We need the body of a corner column that is also an electrical cabinet, in a packing cell. 40 a year, dry hall. It carries up to 7 kN of frame and roof.

Datum: middle of the open front, at the foot; x right, z up. A floor plate closes the foot and a roof plate, 662 x 397, the top at z = 2,220; the roof also shelters a 25 mm deep door in front.

The door's foam seal, 10 wide, presses on the front along x = -321 and x = +303. Three hinge leaves, 22 wide, are welded to the front at x = +320.5, near z = 240, 1,110 and 1,980. At z = 1,195 the latch cam reaches behind the front to x = -322.5 and pulls the door shut. A backplate 580 wide goes in through the front. Cable entries for 100 mm holes sit in the back at x = ±150, z = 300 and 2,160.

One sheet can be column and cabinet at once, so I laser-cut it with its four cable holes and fold it from 4 mm S235. At 40 a year this needs no tooling, and paint is enough in a dry hall. The section is 665 wide and 375 deep, so the roof plate ends 1.5 mm inside its sides, which leaves room for the weld.

About 5,800 mm² of steel carries 7 kN at 1.2 N/mm², so strength is no issue; 4 mm is there for welding and stiffness.

The front edges turn inward, by different amounts. On the latch side 24 mm is enough: the edge lies at x = -308.5, so the seal has its seat and the cam gets 14 mm behind it. On the hinge side the seal runs further in, at x = 298 to 308, so that return is 36 mm and ends at 296.5. It also takes the hinge leaves. Between the returns 605 mm stays open, which passes the 580 backplate.

CAD program (CadQuery, mm):

```python
"""Right-hand shell."""

import cadquery as cq

SIDES = (-1, 1)
FRAME_T = 4  # sheet of the welded frame
COLUMN_W, COLUMN_Z0, COLUMN_Z1 = 665, 140, 2360
COLUMN_D = 375
COLUMN_LIP, HINGE_LIP = 24, 36  # the shell's returns at the handle and at the hinges
COLUMN_H = COLUMN_Z1 - COLUMN_Z0
PORT_X, PORT_D, PORT_Z = 150, 100, (300, 2160)  # cable ports in the back of a shell

hand = -1

w, (left, right) = COLUMN_W / 2, (HINGE_LIP, COLUMN_LIP)[::hand]

# Folded sheet, with an inside bend radius equal to its thickness
shell = (
    cq.Workplane("XY")
    .box(COLUMN_W, COLUMN_D, COLUMN_H, centered=(True, False, False))
    .edges("|Z")
    .fillet(2 * FRAME_T)
    .faces("<Z or >Z")
    .shell(-FRAME_T)
)

# Open front between the two returns
opening = (
    cq.Workplane("XY")
    .box(COLUMN_W - left - right, 2 * FRAME_T, COLUMN_H, centered=False)
    .translate((left - w, -FRAME_T / 2, 0))
)

ports = (
    cq.Workplane("XZ", origin=(0, COLUMN_D, 0))
    .pushPoints([(s * PORT_X, z) for s in SIDES for z in PORT_Z])
    .circle(PORT_D / 2)
    .extrude(FRAME_T)
)

result = shell.cut(opening).cut(ports)
```
